This hood leads cabinet air from a duct down onto a fan inside a wall-hung cooler. Dimensions are in mm: across from the centre line (right positive), up from the underside, out from the back plate's rear face.

- Fan: 119 square, centred 61.8 across and 68 out, top 207 up; it slides out forward on a drawer with its lead, which leaves at the left
- Drawer's front: carries foam, rear face 133 out, to be pressed in 2
- Deck: top 181 up; screws at -6 and 132 across, 70 and 120 out
- Duct: outside 1 to 112 across, front 60 out, reaching down to 236 up; its flange covers the hood to 124 across at 243 up
- Outer fan above: underside 228.5 up, from 106 to 144 out
- Back plate: front face 1.2 out; rivets at (-26, 273) and (129.5, 273); 11 mm bolt nut at (132.5, 193)
- 3,000 a year

The outer fan hangs over the front 29 mm of this hood. A level roof at the duct's height of 243 mm would run into it, so the roof falls forward at 20° and passes about 2 mm below. Some 10 mm still remain over the inner fan's front edge for air to spread.

The hood is 1 mm galvanised DX51D, laser-cut and folded, with sealed seams. The front is open for the drawer. The walls leave 1.7 mm at each side of the fan, and the roof's lip ends 1.5 mm above it. The mouth's edge stands 135 mm out, so it sinks 2 mm into the drawer's foam.

The fan's lead passes the left wall in a 9 mm notch that is open to the front, so lead and grommet slide out with the drawer.

Feet 12 mm wide lie under the deck's own screws. The rear flanges start at 202 mm, 3.5 mm above the bolt nut, and rise as two ears to the rivets.

The part in CadQuery (millimetres):

```python
"""Fan hood."""

from math import radians, tan
import cadquery as cq

SHEET = 1
HEAVY = 1.2
SEAM = 0.2
M4_HOLE = 4.5
RIVET_HOLE = 4.1
GROMMET_HOLE = 9
SIDES = (-1, 1)
BACK_Y, LAP_Y, EDGE_Y = -HEAVY, -HEAVY - SHEET, -HEAVY - SEAM  # the back plate's inside, a flange on it, an edge that butts on it
MOUNTS = [(s * 132.5, z) for s in SIDES for z in (21.5, 193, 426)]  # ISO 261 M6, for the cabinet wall
HOOD_RIVETS = [(-26, 273), (129.5, 273)]
COLD_X = 63
PLENUM_Y = -32
DUCT_LEFT = 1
DUCT_Y = -60
DUCT_FOOT = 243
DECK_Z = 180
BOX_Y = -139
HOOD_LEFT, HOOD_RIGHT, HOOD_Y, HOOD_SLOPE, HOOD_FOOT = DUCT_LEFT - SHEET - 0.4, 124, BOX_Y + 4, 20, 12
HOOD_KNEE, MOUTH_TOP = DUCT_FOOT - (DUCT_Y - HOOD_Y) * tan(radians(HOOD_SLOPE)), DECK_Z + 28.5
DECK_SCREWS = [(COLD_X + s * 69, y) for s in SIDES for y in (-70, -120)]
NOTCH = 5
FAN_GROMMET = (HOOD_Y + NOTCH, DECK_Z + 20)


def span(u0, u1, v0, v1):
    return [(u0, v0), (u1, v0), (u1, v1), (u0, v1)]


def flat(plane, outline, start, t=SHEET):
    """A flat piece of sheet."""
    return cq.Workplane(plane).workplane(offset=start).polyline(outline).close().extrude(t)


def bent(plane, corners, start, end, closing=()):
    """A folded strip, its metal to the left of the corners. Closing legs are wider, to shut a box's seams."""
    corners = [cq.Vector(*c) for c in corners]
    ways = [(b - a).normalized() for a, b in zip(corners, corners[1:])]
    setbacks = [0]
    for u, v in zip(ways, ways[1:]):
        r = 2 * SHEET if u.cross(v).z > 0 else SHEET
        setbacks.append(r * tan(u.getAngle(v) / 2))
    setbacks.append(0)
    legs = []
    for a, b, way, before, after in zip(corners, corners[1:], ways, setbacks, setbacks[1:]):
        a, b, left = a + way * before, b - way * after, cq.Vector(-way.y, way.x) * SHEET
        legs.append([(p.x, p.y) for p in (a, b, b + left, a + left)])

    strip = cq.Workplane(plane).workplane(offset=start).moveTo(*legs[0][0]).lineTo(*legs[0][1])
    for leg in legs[1:]:
        strip = strip.tangentArcPoint(leg[0], relative=False).lineTo(*leg[1])
    strip = strip.lineTo(*legs[-1][2]).lineTo(*legs[-1][3])
    for leg in legs[-2::-1]:
        strip = strip.tangentArcPoint(leg[2], relative=False).lineTo(*leg[3])
    strip = strip.close().extrude(end - start)
    for i in closing:
        strip = strip.union(flat(plane, legs[i], start - SHEET + SEAM, end - start + 2 * (SHEET - SEAM)))
    return strip


def chute(left, right, wall):
    """The sloping roof, and the two side walls, which are folded down from it."""
    a, b = (cq.Vector(0, *p) for p in wall[1:3])
    way = (a - b).normalized()
    slope = cq.Plane(origin=a, xDir=(1, 0, 0), normal=way)
    trough = [(left, 4 * SHEET), (left, 0), (right, 0), (right, 4 * SHEET)]
    # the walls stop 2 * SHEET below the slope
    side = [wall[0], (a.y + 2 * SHEET / way.z, a.z), (b.y, b.z - 2 * SHEET / way.y), *wall[3:]]
    return (
        bent(slope, trough, 2 * SHEET - (a - b).Length, -2 * SHEET)
        .union(flat("YZ", side, left))
        .union(flat("YZ", side, right - SHEET))
    )


foot, ear, over_nut = DECK_Z + SHEET, HOOD_RIVETS[0][1] + 7, MOUNTS[1][1] + 9
left, right, left_tip, right_tip = HOOD_LEFT, HOOD_RIGHT, HOOD_RIVETS[0][0] - 7, HOOD_RIVETS[1][0] + 7
roof, wall_end = [(DUCT_Y - 0.6, DUCT_FOOT), (HOOD_Y, HOOD_KNEE), (HOOD_Y, MOUTH_TOP)], LAP_Y - 2
wall = [(wall_end, DUCT_FOOT), *roof[:2], (HOOD_Y, foot + 2 * SHEET), (wall_end, foot + 2 * SHEET)]

part = chute(left, right, wall)
part = part.union(bent("YZ", roof, left + 2 * SHEET, right - 2 * SHEET, closing=[1]))
for flange in ([(left_tip, LAP_Y), (left, LAP_Y), (left, PLENUM_Y)], [(right, PLENUM_Y), (right, LAP_Y), (right_tip, LAP_Y)]):
    part = part.union(bent("XY", flange, over_nut, DUCT_FOOT))
for side, x in zip(SIDES, (left, right)):
    corners = [(x + side * HOOD_FOOT, foot + SHEET), (x, foot + SHEET), (x, over_nut - 2)][::side]
    part = part.union(bent("XZ", corners, -EDGE_Y, -HOOD_Y))
for x0, x1 in ((left_tip, left_tip + 14), (right + SHEET, right_tip)):
    part = part.union(flat("XZ", span(x0, x1, DUCT_FOOT, ear), -BACK_Y))

rivets = cq.Workplane("XZ").pushPoints(HOOD_RIVETS).circle(RIVET_HOLE / 2).extrude(-2 * LAP_Y)
screws = cq.Workplane("XY", origin=(0, 0, DECK_Z)).pushPoints(DECK_SCREWS).circle(M4_HOLE / 2).extrude(3 * SHEET)
# a round-ended notch, open toward -y
notch = (
    cq.Workplane("YZ", origin=(left, 0, 0))
    .center(FAN_GROMMET[0] - NOTCH, FAN_GROMMET[1])
    .slot2D(2 * NOTCH + GROMMET_HOLE, GROMMET_HOLE)
    .extrude(SHEET)
)

result = part.cut(rivets).cut(screws).cut(notch)
```
